530,000 a year are needed of one link, which makes up both endless tracks of a 5.7 kg indoor robot.

Datum: x runs outward from a plane 5.5 mm outside the side plate.

- Links hinge to each other at 8 mm pitch and bend 18 degrees round the sprocket.
- Hinge pin: steel, 1.2 mm, 42 mm long under a head at the outer end. Its last 4 mm are knurled to 1.45 mm and must grip in one link; the next link turns freely.
- Sprocket: two toothed rings, at x 11.8 to 14.0 and 41.5 to 43.7, with round tooth gaps of 2 mm radius.
- Road wheels: two tyres, at x 13 to 18 and 39 to 44, 49.5 mm across. These must take all side load, not the sprocket.
- Loads: 11 N of pull; 28 N of weight, possibly on one link.
- Room: x from -2 to 50.
- Dusty floors, no grease.

At this volume the link has to leave the mould finished. Acetal runs on a steel pin without grease, so I injection mould it, with slides forming the pin bores.

The link is 45 mm wide. Four tongues, 4 mm wide, enter slots in the next link with at least 0.25 mm of play a side. The knuckle's bore is 1.25 mm, so the knurl bites; the tongues have 1.4 mm. Their bore centre lies at 7.9 mm, so a taut pin bears at exactly 8 mm.

The knuckle's 1.75 mm radius sits in the tooth gaps. The inner ring enters a window from x 11 to 14.8, and the shoe ends at 40.7 for the outer ring, which leaves 0.8 mm beside each. Two horns, 4.5 mm high, run between the tyres with only 0.3 mm of play, so the wheels guide the track. Chamfers lead teeth and tyres in.

A cross bar 3.5 mm above the pin axis treads the floor, stiffened by thin ribs. Slots, bar and horns have draft of 1, 4 and 7 degrees.

CAD program (build123d, mm):

```python
"""Track link."""

import math
from build123d import *

TRACK_X, TRACK_W = 51.5, 45
PITCH = 8
KNUCKLE_R = 1.75
PIN_D = 1.2
KNUCKLE_BORE, TONGUE_BORE, PIN_LEAD_IN, TONGUE_LEAD_IN = 1.25, 1.4, 0.3, 0.3
TONGUE_BORE_Y = PITCH - (TONGUE_BORE - PIN_D) / 2  # the taut track bears on the bore's far wall, at the sprocket's pitch
HINGE_GAP = 0.25
TAB_L, TAB_W = 2.5, 3.6
SHOE_END = 40.7
WINDOW = (11, 14.8)  # for the teeth of the inner ring
TOOTH_LEAD_IN = 0.4, 0.8  # wide, high: on the inner face, at the shoe's end and both sides of the window
TONGUES, TONGUE_W = (7.5, 17.5, 25.8, 35.5), 4
RIBBED_TONGUES = TONGUES[0], *TONGUES[2:]  # the one beside the window has a single rib
GROUSER_H, GROUSER_W, GROUSER_DRAFT = 3.5, 2.2, 4
GROUSER_FLAT, GROUSER_END_H = (6.2, 40.8), 1.2
NOTCHES, NOTCH_W, NOTCH_DEPTH = (12.3, 21, 30.3), 2.2, 0.6
DIMPLES, DIMPLE_L, DIMPLE_W, DIMPLE_Z = (3.5, 43.2), 2.4, 0.8, 1.9
RIB_T, RIB_L, RIB_H, RIB_END_H = 0.8, 7, 2.6, 1.35
RIB_FOOT, RIB_TIP, SINGLE_RIB_FOOT = 3.1, 1.5, 2.7  # from the middle of a tongue
CROSS_RIB_Y, CROSS_RIB_T = 1.9, 1
FINGER_L, FINGER_W, FINGER_Z, FINGER_POST = 3.6, 0.9, (2.5, 3.4), 1.2
HORN_T, HORN_W, HORN_H, HORN_DRAFT, HORN_ROUND = 2.4, 3.6, 4.5, 7, 1.1
HORN_LEAD_IN = 0.5, 2  # wide, high: at the tip, on the side of its tyre
HORN_PLAY = 0.3  # to each tyre; the toothed rings stand 0.8 clear, so the wheels take the side load
SHOE_L = PITCH - KNUCKLE_R - HINGE_GAP
SLOT_R = KNUCKLE_R + HINGE_GAP
TYRE_W = 5
WHEEL_X = 76
OUTER_TYRE_Z, INNER_TYRE_Z = 19.5, -11.5  # their visible faces
HORNS = (WHEEL_X + INNER_TYRE_Z + TYRE_W + HORN_PLAY + HORN_T / 2 - TRACK_X,  # on the link, between the tyres' backs
         WHEEL_X + OUTER_TYRE_Z - TYRE_W - HORN_PLAY - HORN_T / 2 - TRACK_X)
DOWN = Align.CENTER, Align.CENTER, Align.MAX


def tread_ribs():
    """The slanting ribs from the grouser to the tongues, and the straight one along the shoe's end."""
    pairs = [(x + side * RIB_FOOT, x + side * RIB_TIP) for x in RIBBED_TONGUES for side in (-1, 1)]
    with BuildPart() as ribs:
        with BuildSketch():
            for foot, tip in [*pairs, (TONGUES[1] - SINGLE_RIB_FOOT, TONGUES[1] - RIB_TIP)]:
                Polygon((foot - RIB_T / 2, 0), (foot + RIB_T / 2, 0), (tip + RIB_T / 2, RIB_L), (tip - RIB_T / 2, RIB_L), align=None)
            with Locations((SHOE_END, 0)):
                Rectangle(RIB_T, SHOE_L, align=(Align.MAX, Align.MIN))
        extrude(amount=RIB_H)
        with BuildSketch(Plane.YZ):
            Polygon((0, 0), (RIB_L, 0), (RIB_L, RIB_END_H), (GROUSER_W / 2, RIB_H), (0, RIB_H), align=None)
        extrude(amount=TRACK_W, mode=Mode.INTERSECT)
    return ribs.part


def grouser():
    """The cross bar over the pin: rounded down at its ends, with three notches between four pads."""
    foot = GROUSER_W / 2 + GROUSER_H * math.tan(math.radians(GROUSER_DRAFT))
    start, end = GROUSER_FLAT
    with BuildPart() as bar:
        with BuildSketch(Plane.XZ):
            with BuildLine():
                Polyline((TAB_L, GROUSER_END_H), (TAB_L, 0), (TRACK_W, 0), (TRACK_W, GROUSER_END_H))
                TangentArc((end, GROUSER_H), (TRACK_W, GROUSER_END_H), tangent=(1, 0))
                Line((start, GROUSER_H), (end, GROUSER_H))
                TangentArc((start, GROUSER_H), (TAB_L, GROUSER_END_H), tangent=(-1, 0))
            make_face()
            with Locations([(x, GROUSER_H) for x in NOTCHES]):
                Rectangle(NOTCH_W, 2 * NOTCH_DEPTH, mode=Mode.SUBTRACT)
        extrude(amount=foot + 1, both=True)
        with BuildSketch(Plane.YZ):
            Trapezoid(2 * foot, GROUSER_H, 90 - GROUSER_DRAFT, align=(Align.CENTER, Align.MIN))
        extrude(amount=TRACK_W, mode=Mode.INTERSECT)
        with BuildSketch(Plane.XY.offset(DIMPLE_Z)):
            with Locations([(x, 0) for x in DIMPLES]):
                SlotOverall(DIMPLE_L, DIMPLE_W)
        extrude(amount=GROUSER_H, mode=Mode.SUBTRACT)
    return bar.part


def tongue_slots():
    """The rooms under the grouser in which the tongues of the link before turn."""
    with BuildPart() as slots:
        with BuildSketch(Plane.XY.offset(SLOT_R)):
            with Locations([(x, 0) for x in TONGUES]):
                Rectangle(TONGUE_W + 2 * HINGE_GAP, 2 * SLOT_R)
        extrude(amount=-2 * SLOT_R, taper=-1)
    return slots.part


def tongue():
    """Its broken edges lead it into the next link's slot."""
    with BuildPart() as eye:
        Cylinder(KNUCKLE_R, TONGUE_W, rotation=(0, 90, 0))
        chamfer(eye.edges().filter_by(GeomType.CIRCLE), TONGUE_LEAD_IN)
    return eye.part


def horn_lead_ins():
    """What is cut off the horns' tips, so that they find their way between the tyres."""
    (wide, high), slope = HORN_LEAD_IN, math.tan(math.radians(HORN_DRAFT))
    tip = HORN_T / 2 - HORN_H * slope
    corner = [(tip - wide, 0), (HORN_T, 0), (HORN_T, high), (tip + high * slope, high)]
    with BuildPart() as wedges:
        with BuildSketch(Plane.XZ):
            for x, side in zip(HORNS, (-1, 1)):
                Polygon(*[(x + side * u, z - KNUCKLE_R - HORN_H) for u, z in corner[::side]], align=None)
        extrude(amount=-PITCH)
    return wedges.part


ribs, bar, slots, eye, lead_ins = tread_ribs(), grouser(), tongue_slots(), tongue(), horn_lead_ins()
wide, high = TOOTH_LEAD_IN
with BuildPart() as link:
    with BuildSketch():  # shoe, with the tab at its inner edge and the window for the teeth
        with Locations((TAB_L, 0)):
            Rectangle(SHOE_END - TAB_L, SHOE_L, align=Align.MIN)
        with Locations((0, PITCH / 2)):
            Rectangle(TAB_L, TAB_W, align=(Align.MIN, Align.CENTER))
        with Locations((WINDOW[0], 0)):
            Rectangle(WINDOW[1] - WINDOW[0], PITCH, align=Align.MIN, mode=Mode.SUBTRACT)
        with Locations([(x, SHOE_L) for x in TONGUES]):
            Rectangle(TONGUE_W, PITCH - SHOE_L, align=(Align.CENTER, Align.MIN))
    extrude(amount=-KNUCKLE_R)
    with BuildSketch(Plane.XZ):  # lead-ins for the teeth
        with Locations([(x, -KNUCKLE_R) for x in (*WINDOW, SHOE_END)]):
            Polygon((-wide, 0), (wide, 0), (0, high), align=None)
    extrude(amount=-PITCH, mode=Mode.SUBTRACT)
    with BuildSketch(Plane.YZ.offset(TAB_L)):  # knuckle; its outer end is the lug that the outer ring drives
        Circle(KNUCKLE_R)
    extrude(amount=TRACK_W - TAB_L)
    with Locations([(x, PITCH, 0) for x in TONGUES]):
        add(eye)
    add(bar)
    add(ribs)
    with BuildSketch():  # cross ribs along the slots
        with Locations([(x, CROSS_RIB_Y) for x in RIBBED_TONGUES]):
            Rectangle(2 * RIB_FOOT - RIB_T, CROSS_RIB_T, align=(Align.CENTER, Align.MIN))
    extrude(amount=KNUCKLE_R)
    with BuildSketch():  # post and finger over the window
        with Locations((WINDOW[0], 0)):
            Rectangle(FINGER_POST, (PITCH + FINGER_W) / 2, align=(Align.MAX, Align.MIN))
    extrude(amount=FINGER_Z[1])
    with BuildSketch(Plane.XY.offset(FINGER_Z[0])):
        with Locations((WINDOW[0], PITCH / 2)):
            Rectangle(FINGER_L, FINGER_W, align=(Align.MIN, Align.CENTER))
    extrude(amount=FINGER_Z[1] - FINGER_Z[0])
    add(slots, mode=Mode.SUBTRACT)
    with BuildSketch(Plane.XY.offset(-KNUCKLE_R)):  # guide horns
        with Locations([(x, PITCH / 2) for x in HORNS]):
            Rectangle(HORN_T, HORN_W)
    extrude(amount=-HORN_H, taper=HORN_DRAFT)
    fillet(link.edges().filter_by(Axis.X).group_by(Axis.Z)[0], HORN_ROUND)
    add(lead_ins, mode=Mode.SUBTRACT)
    with BuildSketch(Plane.YZ):  # the pin grips in the knuckle and is free in the tongues
        Circle(KNUCKLE_BORE / 2)
        with Locations((TONGUE_BORE_Y, 0)):
            Circle(TONGUE_BORE / 2)
    extrude(amount=TRACK_W, mode=Mode.SUBTRACT)
    with Locations(Plane.YZ.offset(TRACK_W)):
        Cone(KNUCKLE_BORE / 2, KNUCKLE_BORE / 2 + PIN_LEAD_IN, PIN_LEAD_IN, align=DOWN, mode=Mode.SUBTRACT)

result = link.part
```
